Please bring the status light from the circuit board to the front of the camera. Distances are forward from the base's centre, heights from the table.

The LED sits on the board 43 mm forward; the board's top is at 8.6 mm. The light has to show in an opening 10.5 mm wide and 2.4 mm high, with 0.7 mm corners, centred 26 mm up in the domed cover. The cover's wall is 2 mm thick, and its outside passes 63.5 mm forward at a height of 21.5 mm and 61.5 mm forward at 27.8 mm.

An infrared receiver stands on the board between the LED and the front and must keep its view forward. The cover, with this part in it, is lowered onto the base after the board is in place. We need 100,000 a year, for office use.

One piece of milky PC does the whole job, so the LED can stay on the flat board with the other parts.

The stem starts 1.6 mm above the board, which leaves room for the LED and lets the cover come straight down. It rises to about 18 mm before it turns forward, and so passes over the receiver. The stem is 2.8 mm thick. The bend has radii of 3 and 5.8 mm, which keep that thickness through the turn and spare the light a sharp corner.

The head fills the opening with 0.1 mm of play a side and follows the dome's surface. Behind it a flange, 1.2 mm thick and 1.5 mm larger all round, bears on the wall's inside and is bonded there.

The stem's sides have 1° of draft. The mould parts up the front of the stem and through the flange, and is gated on the flange's side. Brightness is still to be tested.

The model, in CadQuery:

```python
"""Light guide."""

import math
import cadquery as cq

WALL = 2
DRAFT = 1
WIDTH, DEPTH = 131, 130
LEDGE = 21.5
DOME = ((64, LEDGE, 3), (62, 27.8, 3), (55, 33.4, 2.9), (40, 39, 2.6), (18, 43.3, 2))
LIGHT_W, LIGHT_H, LIGHT_Z = 10.5, 2.4, 26
BOARD_Z = 7
BOARD_T = 1.6
BOARD_TOP = BOARD_Z + BOARD_T
LED_Y = -43
KNEE_Z = 18


def plan(half, z, n):
    """The base's outline at one height: a superellipse."""
    turns = [math.radians(a) for a in range(0, 360, 10)]
    radii = [half / (abs(math.cos(t)) ** n + abs(math.sin(t)) ** n) ** (1 / n) for t in turns]
    points = [cq.Vector(r * math.cos(t), r * math.sin(t) * DEPTH / WIDTH, z) for r, t in zip(radii, turns)]
    edge = cq.Edge.makeSpline(points, periodic=True, parameters=list(range(len(points) + 1)))
    return cq.Wire.assembleEdges([edge])


def pillow(rows, inset=0):
    """The solid through rows, its side moved in by inset."""
    slopes = [math.atan2(b[0] - a[0], b[1] - a[1]) for a, b in zip(rows[:1] + rows, rows[1:] + rows[-1:])]
    wires = [plan(half - inset * math.cos(s), z + inset * math.sin(s), n) for (half, z, n), s in zip(rows, slopes)]
    return cq.Workplane(obj=cq.Solid.makeLoft(wires))


def light_prism(more):
    return (
        cq.Workplane("XZ", origin=(0, -56, LIGHT_Z))
        .rect(LIGHT_W + 2 * more, LIGHT_H + 2 * more)
        .extrude(12)
        .edges("|Y")
        .fillet(0.7 + more)
    )


# leads the light up from the LED and over the infrared receiver
outer, inner = (LED_Y + 1.4, KNEE_Z + 1), (LED_Y - 1.4, KNEE_Z - 1)
stem = (
    cq.Workplane("YZ", origin=(-LIGHT_W, 0, 0))
    .polyline([
        (inner[0], BOARD_TOP + 1.6),
        (outer[0], BOARD_TOP + 1.6),
        outer,
        (-59.6, LIGHT_Z),
        (-61.2, LIGHT_Z - 2.4),
        inner,
    ])
    .close()
    .extrude(2 * LIGHT_W)
)
for corner, radius in ((outer, 5.8), (inner, 3)):
    stem = stem.edges(cq.selectors.NearestToPointSelector((0, *corner))).fillet(radius)

wide = 5.2 / 2
narrow = wide - 24 * math.tan(math.radians(DRAFT))
stem = stem.intersect(
    cq.Workplane("XY", origin=(0, LED_Y - 10, 0))
    .polyline([(-wide, -12), (wide, -12), (narrow, 12), (-narrow, 12)])
    .close()
    .extrude(2 * LIGHT_Z)
)

guide = (
    light_prism(-0.1)
    .intersect(pillow(DOME))
    .union(light_prism(1.5).intersect(pillow(DOME, WALL)))  # flange
    .cut(pillow(DOME, WALL + 1.2))
    .union(stem)
)

result = guide
```
